Pressing the tail of an arm latch releases a drone's folding arm. This small lever is the second lock: turned down, it stands between tail and arm tube so that the tail cannot be pressed.

- Pivot: a 3 mm steel pin, parallel to the fork's cheeks' normal.
- Fork in the tail: 8 mm wide, shared with a wave spring washer, 1.2 mm high when free and squeezed to 0.8 mm here. Its floor is flat, 4 mm from the pivot.
- Arm tube: 30 mm across, its surface 15 mm from the pivot, square to the fork's floor-to-pivot line.
- Swing: 90°, from pointing at the tube to lying along it, with a definite stop at both ends. A finger moves it.
- A gripping hand may press the tail with 150 N.
- Outdoors, 0 to 40 °C. We need 200 a year.

The load is a short push from pivot to tube. At 150 N the pin bears on 3 x 7.2 mm, which is 7 MPa, so solid printed ASA is enough and needs no tool. It is printed lying on its side, so the push runs along the layers and not across them.

The strut is 7.2 mm thick, which fills the fork beside the spring washer. It reaches 14.7 mm from the pivot. That leaves 0.3 mm to the tube, and 0.16 mm while the leading corner of its end swings past, so it goes in freely, yet the tail can hardly move. It tapers to a 4 mm sole.

The back is rounded, to turn past the fork's floor at 4 mm. A 3.7 mm round in this corner would not be centred on the pivot and would stand out to 3.92 mm. That leaves 0.08 mm; a print easily strays by more, and the back then rubs. The round's radius is therefore 4.3 mm: it stands out to 3.71 mm at mid-swing, which leaves 0.29 mm. A shoulder on each side of this round stands out to 4 mm and meets the floor at one end of the swing. The stops therefore need no further piece.

The part in CadQuery (millimetres):

```python
"""Latch strut. About its pin. A shoulder on each side of its round back meets the floor of the latch's fork at an end of its swing."""

import cadquery as cq

M3_CLEAR = 3.2
TUBE_D = 30
STRUT_AT = (100, -30)
STRUT_R = 4
STRUT_SOLE = 4
STRUT_PLAY = 0.3
STRUT_BACK_R = 4.3  # clears the fork's floor by 0.29 at mid-swing
STRUT_FORK = 8
STRUT_WASHER = (7, M3_CLEAR, 0.8)
STRUT_T = STRUT_FORK - STRUT_WASHER[2]

r, back, reach = STRUT_R, STRUT_R - STRUT_PLAY, -STRUT_AT[1] - TUBE_D / 2 - STRUT_PLAY
plan = [(-back, -back), (r - 1, -r), (r, 1 - r), (STRUT_SOLE / 2, reach), (-STRUT_SOLE / 2, reach), (-r, r - 1)]

strut = (
    cq.Workplane("XY")
    .polyline(plan)
    .close()
    .extrude(STRUT_T)
    .edges(cq.selectors.NearestToPointSelector((-back, -back, STRUT_T / 2)))
    .fillet(STRUT_BACK_R)
    .faces(">Z")
    .workplane(origin=(0, 0, 0))
    .hole(M3_CLEAR)
)

result = strut
```
